A spray gun has two throttle screws for its air, and each turns in one of these pieces, so 100,000 are needed a year. Taking the body's face as datum, the body has an M10 x 1 hole, 13.5 mm deep, in a flat seat at least 14.5 mm across. The screw has an M6 x 1 thread and, inside the body, a 6.9 mm land with an O-ring that seals in a 7 mm bore. The ring lies 4.75 mm deep with the screw open and moves 3.5 mm further in to shut. The land must stop against a shoulder 3 mm deep, so that air at 3 bar, pushing with 12 N, can never drive the screw out. The screw's knob comes down to 5 mm above the datum.

The screw goes in from the inner end, because its land must not fit through the outer part. That gives a stepped hole: a smooth 7 mm bore from the inner end up to 3 mm below the face, then M6 x 1 to the outside. The step is the stop. The M6 thread is 7.5 mm long and guides the screw. A taper from 7.6 mm at the inner mouth lets the O-ring enter without being cut.

Outside, a 12 mm long M10 stud holds the bush in the body. The head is a hexagon, 12 mm across flats, with its corners turned to 13.6 mm to fit the seat, and 4.5 mm high to clear the knob by 0.5 mm. At this number hexagon bar pays, as the flats need no milling. C360 brass turns quickly and is chromed.

CAD program (FreeCAD, mm):

```python
"""Screw bush."""

import math
import FreeCAD as App
import Part
from FreeCAD import Vector

M6 = 6
M10, M10_RELIEF = 10, 8.7
NECK = 1.5


def stud(d, relief, length, neck=NECK):
    """Profile of a threaded end that hangs from a shoulder at z = 0."""
    return [(relief, -length), (d, (d - relief) / 2 - length), (d, -neck), (relief, -neck), (relief, 0)]


STUD = 12
BUSH_STEP, BUSH_END, BUSH_AF, BUSH_BORE = -3, 4.5, 12, 7
BUSH = [*stud(M10, M10_RELIEF, STUD), (BUSH_AF, 0), (13.6, 0.5), (13.6, 4), (BUSH_AF, BUSH_END)]
BUSH_IN = [(7.6, -STUD), (BUSH_BORE, 0.8 - STUD), (BUSH_BORE, BUSH_STEP), (M6, BUSH_STEP), (M6, BUSH_END)]


def spin(profile):
    """Revolves what lies between a profile and the Z axis."""
    corners = [(0, profile[0][1]), *[(d / 2, z) for d, z in profile], (0, profile[-1][1])]
    # Drawn in the YZ plane, so that the seam falls on a flat and not on a corner of the hexagon
    points = [Vector(0, r, z) for r, z in corners]
    face = Part.Face(Part.makePolygon(points + points[:1]))
    return face.revolve(Vector(0, 0, 0), Vector(0, 0, 1), 360)


def flats(across, start, end, count=6):
    radius = across / 2 / math.cos(math.pi / count)
    angles = [2 * math.pi * i / count for i in range(count)]
    points = [Vector(radius * math.cos(a), radius * math.sin(a), start) for a in angles]
    prism = Part.Face(Part.makePolygon(points + points[:1])).extrude(Vector(0, 0, end - start))
    return Part.makeCylinder(across, end - start, Vector(0, 0, start)).cut(prism)


bush = spin(BUSH).cut(spin(BUSH_IN)).cut(flats(BUSH_AF, 0, BUSH_END))

result = bush
Part.show(result)
```
